Two fingers and their toothed drive sector must swing as one body, 44° to and fro, on a fixed Ø4.93 steel shaft in a prosthetic hand. All have Ø7 holes. A steel cross pin of Ø3.95, 15.5 mm from the shaft's axis, passes through Ø4 holes in both fingers, the carrier plate and the sector, and a nut at each end clamps them. From the outer face of the first finger's plate they lie at: first finger 0 to 3 mm, a carrier plate 3 to 6, sector 8.8 to 13.8, second finger 19.5 to 22.5. A loose collar of 7.1 mm bore fills the gap before the sector.

Between sector and second finger a 3.6 mm wide switch cam, bore 8.5, must turn for setting. A spacer and a washer at the ends leave 23.2 mm between them. The shaft carries 520 N in a full pinch and about 1.5 kN in an overload. Yearly need is 600, for a million grips.

One bronze bush through the whole stack joins the plates and is the bearing as well. The cross pin passes the drive's moment from plate to plate, so the bush's press fits need only hold the plates in line. Over 5 × 23 mm of projected area, 520 N gives 4.5 MPa and the overload about 13 MPa, which phosphor bronze carries on steel.

The seats are Ø7.03, a light press in the Ø7 holes. Between them a collar of Ø8.47, 5.7 mm long, sets the distance from the sector to the second finger, and the cam turns on it with 0.03 mm of play. The first finger, carrier plate and sector go on from one side, the second finger from the other.

The hub is 23 mm long and stands 0.3 mm out in front and 0.2 mm behind. Its own turned ends then set the end play, whatever the plates measure. The long seat and the bore are turned in one chucking, so the sector runs true to the shaft.

The part in CadQuery (millimetres):

```python
"""Finger hub.

z = 0 is its front end, 0.3 mm in front of the first finger's outer face; z runs toward the second finger.
The _Y stations run the same way, but count from the wrist's axis.
"""

import cadquery as cq

LEAD_IN = 0.2  # chamfer on small turned edges
BUSH_PRESS = 0.03
SLIDE_FIT = 0.03  # locating fits that go together by hand, off the shaft
SHAFT_D = 5
INDEX_Y, MIDDLE_Y, CORE_T = -15, 4.5, 3
CARRIER_PLATE_T, LINK_GAP, SECTOR_T = 3, 2.8, 5
HUB_D = 7
HUB_COLLAR_D = 8.5
HUB_OUT = (0.3, 0.2)  # the hubs stand out in front and behind, so that turned lengths set the end play
INDEX_FACE_Y = INDEX_Y - CORE_T / 2
CARRIER_PLATE_Y = INDEX_Y + CORE_T / 2
GAP_Y = CARRIER_PLATE_Y + CARRIER_PLATE_T
SECTOR_Y = GAP_Y + LINK_GAP
MIDDLE_FACE_Y = MIDDLE_Y + CORE_T / 2

HUB_Y = INDEX_FACE_Y - HUB_OUT[0]
STACK_L = SECTOR_Y + SECTOR_T - INDEX_FACE_Y  # index core to sector
COLLAR_L = MIDDLE_FACE_Y - CORE_T - SECTOR_Y - SECTOR_T  # sector to middle core

collar = (
    cq.Workplane("XY", origin=(0, 0, HUB_OUT[0] + STACK_L))
    .circle((HUB_COLLAR_D - SLIDE_FIT) / 2)
    .extrude(COLLAR_L)
    .faces("|Z")
    .edges()
    .chamfer(LEAD_IN)
)

result = (
    cq.Workplane("XY")
    .circle((HUB_D + BUSH_PRESS) / 2)
    .extrude(MIDDLE_FACE_Y + HUB_OUT[1] - HUB_Y)
    .union(collar)
    .faces(">Z")
    .workplane()
    .hole(SHAFT_D)
    .faces("<Z or >Z")
    .edges()
    .chamfer(LEAD_IN)
)
```
